- Backbone of a vacuum gripper that lifts carton layers; robot payload is 180 kg, gripper included, so mass counts.
- Datum: centre of the upper face.
- Above: four posts at x, y = ±132, with M16 studs 18.5 mm long. The tool turns with up to 2.0 kN m.
- Below: four vacuum chambers lie across, centred at y = ±145 and ±435. Each has M6 threads at x = 0, ±190 and ±325. The studs must not touch them.
- The chambers' hose fittings and plugs stand at x = 238 to 286 on either side, 72 mm either side of each chamber's middle, and must be reachable from above.
- On top: two valve units, M6 at x = ±160, y = ±268 and ±312; an air manifold, M6 at x = ±55, y = ±25.
- 800 a year.

All neighbours bolt to two parallel faces, so the frame is one flat plate with holes: 6061-T6, laser-cut, then drilled and tapped in a jig.

- Its 19.05 mm take the whole 18.5 mm stud with 0.55 mm to spare. Rolled plate may come thinner than that by 0.6 mm or more, and a stud that lands on a chamber leaves its post loose. So the plate must measure at least 18.7 mm before it is cut; then no stud reaches the chambers.
- The outline is 700 x 940 mm, just past the outermost screws. The outer chambers stick out beyond it, which leaves their end fittings free.
- Six windows of 110 x 220 mm open over the other fittings. Two more, 230 x 220 mm, only save weight. Together they take the plate from about 34 to 21 kg.
- Cross ribs 70 mm wide remain over the chambers' screws, and ribs 92 mm wide carry posts and valve units.
- With an outer quarter of 180 kg at 2 g, the ribs bend with 883 N x 255 mm / 15,100 mm³ = 15 MPa.

The model, in CadQuery:

```python
"""Gripper frame. z = 0 is its lower face; the brief's datum, the upper face, lies at z = 19.05."""

import cadquery as cq

CLEARANCE = {3: 3.4, 4: 4.5, 5: 5.5, 6: 6.6, 8: 9, 10: 11, 12: 13.5, 14: 15.5, 16: 17.5, 24: 25}
PLATE_T = 19.05
POST_AT = 132
POST_STUD = 16
FRAME = (700, 940)
CHAMBERS = 4
CHAMBER_PITCH = 290
CHAMBER_SCREWS, FITTING_AT = (-325, -190, 0, 190, 325), (262, 72)
TERMINAL_Y = 290
TERMINAL_SCREWS = (320, 44)


def corners(dx, dy):
    return [(i * dx / 2, j * dy / 2) for i in (-1, 1) for j in (-1, 1)]


POSTS = corners(2 * POST_AT, 2 * POST_AT)
CHAMBER_YS = [(k - (CHAMBERS - 1) / 2) * CHAMBER_PITCH for k in range(CHAMBERS)]
TERMINAL_SPOTS = [(x, y + way * TERMINAL_Y) for way in (-1, 1) for x, y in corners(*TERMINAL_SCREWS)]
FRAME_SCREWS = [(x, y) for y in CHAMBER_YS for x in CHAMBER_SCREWS]
MANIFOLD_SCREWS = corners(110, 50)

frame = (
    cq.Workplane("XY")
    .rect(*FRAME)
    .rarray(2 * FITTING_AT[0], CHAMBER_PITCH, 2, 3)  # windows
    .rect(110, 220)
    .pushPoints([(0, -CHAMBER_PITCH), (0, CHAMBER_PITCH)])
    .rect(230, 220)
    .extrude(PLATE_T)
    .edges("|Z")
    .fillet(20)
)

frame = (
    frame.faces(">Z")
    .workplane(origin=(0, 0, PLATE_T))
    .pushPoints(POSTS)
    .hole(POST_STUD)
    .pushPoints(FRAME_SCREWS)
    .hole(CLEARANCE[6])
    .pushPoints(TERMINAL_SPOTS + MANIFOLD_SCREWS)
    .hole(6)
)

result = frame
```
